- A knob with which an operator trims a capacitor by fractions of a degree, often in gloves.
- Datum: the front plate's face, z = 0, on the shaft's axis.
- Shaft: insulating rod, 5.9 mm across, ending at z = 8. A flat, 2.5 mm from the axis, covers its last 7 mm.
- Torque: 27 N mm.
- Dial: ticks engraved in the plate between radii of 20.5 and 23.5 mm. They must stay visible, and the knob has to point at them.
- A second knob sits 49 mm beside it; fingers need to get between the two.
- The plate is sunk 20 mm into the cabinet, and the knob may not stand out of that recess.
- A decorative disc, 18 mm across and 1 thick, closes the top.
- Clean indoor use; 400 a year.

Fine setting asks for a wide pointer, and the second knob beside it for a slim grip. So the knob has a 35 mm skirt, which ends 3 mm inside the ticks, and a 24 mm grip above it. At that radius 27 N mm needs only 2.2 N from the fingers. The skirts of two neighbours leave 14 mm between them, and the grips 25.

It is turned from 6061 aluminium in one chucking and anodised. Metal is safe here because the shaft insulates. Six flutes, 1.5 mm deep, are milled into the grip for gloved fingers. They stop at the skirt. A slot 1 mm wide in the skirt's rim is the pointer. It is only 0.2 mm deep at the rim and anodised as black as the skirt, so bare it would hardly show. After anodising it is therefore filled with white paint, and what runs over is wiped off the skirt.

The skirt slopes from 1 mm at the rim to 2 at the grip. The knob is 10 mm high in all, so it stays well inside the recess. A 6 mm bore takes the shaft, and an M3 set screw at half height presses on its flat. The screw's hole lies between two flutes. A shallow recess in the top takes the disc, which hides the bore.

The part in FreeCAD (millimetres):

```python
"""Match knob. z = 0 is its underside, which sits 0.5 mm in front of the plate's face."""

import math

import FreeCAD as App
import Part
from FreeCAD import Vector


def bolt_circle(d, count, start=90):
    return [(d / 2 * math.cos(a), d / 2 * math.sin(a)) for a in (math.radians(start + 360 * k / count) for k in range(count))]


MATCH_KNOB_SCREW = 5
KNOB_CAP_T = 1
SKIRT_D = 35
SKIRT_T = 2
MATCH_KNOB_D = 24
MATCH_KNOB_L = 10
KNOB_CAP_D = 18
FLUTE_D = 10
FLUTE_DEPTH = 1.5
FLUTE_COUNT = 6
FLUTES = bolt_circle(MATCH_KNOB_D + FLUTE_D - 2 * FLUTE_DEPTH, FLUTE_COUNT, 0)
POINTER_W, POINTER_L, POINTER_Z = 1, 4, 0.8  # filled with white paint after anodising
SHAFT_D = 6


def turned(*points):
    """Revolves an outline of (diameter, z) about the z axis."""
    outline = [Vector(d / 2, 0, z) for d, z in points]
    section = Part.Face(Part.makePolygon(outline + outline[:1]))
    return section.revolve(Vector(0, 0, 0), Vector(0, 0, 1), 360)


def slot(length, width, height, at):
    """An upright slot along y, centred on at, with its floor there."""
    r = width / 2
    y = length / 2 - r
    a, b = Vector(r, -y, 0), Vector(r, y, 0)
    c, d = Vector(-r, y, 0), Vector(-r, -y, 0)
    wire = Part.Wire([
        Part.LineSegment(a, b).toShape(),
        Part.Arc(b, Vector(0, y + r, 0), c).toShape(),
        Part.LineSegment(c, d).toShape(),
        Part.Arc(d, Vector(0, -y - r, 0), a).toShape(),
    ])
    return Part.Face(wire).extrude(Vector(0, 0, height)).translated(at)


knob = turned((0, 0), (SKIRT_D, 0), (SKIRT_D, SKIRT_T / 2), (MATCH_KNOB_D, SKIRT_T), (MATCH_KNOB_D, MATCH_KNOB_L), (0, MATCH_KNOB_L))
for x, y in FLUTES:
    knob = knob.cut(Part.makeCylinder(FLUTE_D / 2, MATCH_KNOB_L - SKIRT_T, Vector(x, y, SKIRT_T)))
knob = knob.cut(Part.makeCylinder((KNOB_CAP_D + 0.2) / 2, KNOB_CAP_T, Vector(0, 0, MATCH_KNOB_L - KNOB_CAP_T)))
knob = knob.cut(Part.makeCylinder(SHAFT_D / 2, MATCH_KNOB_L))
knob = knob.cut(Part.makeCylinder(3 / 2, MATCH_KNOB_D / 2, Vector(0, -MATCH_KNOB_D / 2, MATCH_KNOB_SCREW), Vector(0, 1, 0)))
knob = knob.cut(slot(2 * POINTER_L, POINTER_W, SKIRT_T, Vector(0, SKIRT_D / 2, POINTER_Z)))

result = knob.removeSplitter()
Part.show(result)
```
